Please design the base plate of a water cannon's pedestal, 60 a year. The datum is the cannon's vertical axis, x forward.

Below, four feet stand at x = -70 and 120, y = ±105. Each has two M8 threads, 12 mm before and behind its centre. The feet are already clamped, and may be 1 mm out of place. Above, three posts, 16 mm thick, stand at radius 64 mm: front, left and right. Each takes two M8 screws from below, at radii 50 and 78 mm.

A 60.3 mm pipe comes from the rear at the plate's level, turns up on the axis and must drop in from above. Four M16 socket screws on a 139.7 mm circle, at 45 degrees, are tightened from below with a 14 mm key. Recoil is 1,700 N in any direction, 500 mm above the plate. Outdoors, wet.

The recoil gives 850 N m. The feet stand 190 by 210 mm apart, and recoil toward a corner loads one foot most: 850 × 0.707 × (1 / 0.38 + 1 / 0.42) = 3.0 kN. A rear arm leans on one post, where a front one has two: 3.0 kN × 62 mm = 186 N m on a section 77 × 10 mm, about 145 MPa. In 6061-T6 that is about half of yield, so 10 mm plate is enough.

The pipe needs a 70 mm slot, open to the rear, which leaves about 5 mm all round. The outline follows the feet and is waisted between them. It is milled on a vacuum plate, chamfered on both faces and anodised.

Foot holes are 10 mm for M8 screws, so the plate floats 1 mm each way. Their heads sit in 16.5 mm recesses, 4.5 mm deep, wide enough to float too. Post holes are 9 mm. Four 18 mm holes let the key through to the flange screws.

The part in CadQuery (millimetres):

```python
"""Pedestal plate."""

from math import cos, radians, sin
import cadquery as cq

SIDES = (-1, 1)  # right, left
CLEAR = {3: 3.4, 4: 4.5, 5: 5.5, 6: 6.6, 8: 9, 12: 12.5, 16: 18}
EDGE_BREAK = 0.5
BEAM_X = (240, 430)
PAN_X = 310
RAIL_Y = 105
FOOT_SCREWS = (-12, 12)
FOOT_HOLE, FOOT_RECESS, FOOT_SINK = 10, 16.5, 4.5  # the plate floats 1 each way on feet that are already clamped to their rails
PLATE_T = 10
POST_R = 64
POST_SCREWS = (-14, 14)
POST_ANGLES = (-90, 0, 90)
PIPE_WAY, KEY_HOLE = 70, 18
FLANGE_CIRCLE = 139.7


def post_places():
    return [((POST_R + x) * cos(radians(angle)), (POST_R + x) * sin(radians(angle))) for angle in POST_ANGLES for x in POST_SCREWS]


def foot_places():
    return [(x - PAN_X + screw, s * RAIL_Y) for s in SIDES for x in BEAM_X for screw in FOOT_SCREWS]


half = [(-106, 35, 8), (-106, 128, 24), (-30, 128, 30), (-5, 112, 30), (55, 112, 30), (80, 128, 30), (152, 128, 24), (152, 70, 30), (125, 40, 30)]
corners = half + [(x, -y, r) for x, y, r in half[::-1]]

plate = (
    cq.Workplane("XY")
    .moveTo(0, PIPE_WAY / 2)
    .polyline([(x, y) for x, y, r in corners] + [(0, -PIPE_WAY / 2)], includeCurrent=True)
    .threePointArc((PIPE_WAY / 2, 0), (0, PIPE_WAY / 2))
    .close()
    .extrude(PLATE_T)
)
for x, y, r in corners:
    plate = plate.edges(cq.selectors.NearestToPointSelector((x, y, PLATE_T / 2))).fillet(r)

plate = plate.faces("<Z or >Z").edges().chamfer(EDGE_BREAK)

plate = (
    plate.faces(">Z")
    .workplane(origin=(0, 0, PLATE_T))
    .polarArray(FLANGE_CIRCLE / 2, 45, 360, 4)
    .hole(KEY_HOLE)  # for the flange bolts' key
    .pushPoints(post_places())
    .hole(CLEAR[8])
    .pushPoints(foot_places())
    .cboreHole(FOOT_HOLE, FOOT_RECESS, FOOT_SINK)
)

plate = (
    plate.faces(">Z")
    .edges("%CIRCLE")
    .filter(lambda edge: round(2 * edge.radius(), 2) in (KEY_HOLE, FOOT_RECESS))
    .chamfer(EDGE_BREAK)
)

result = plate
```
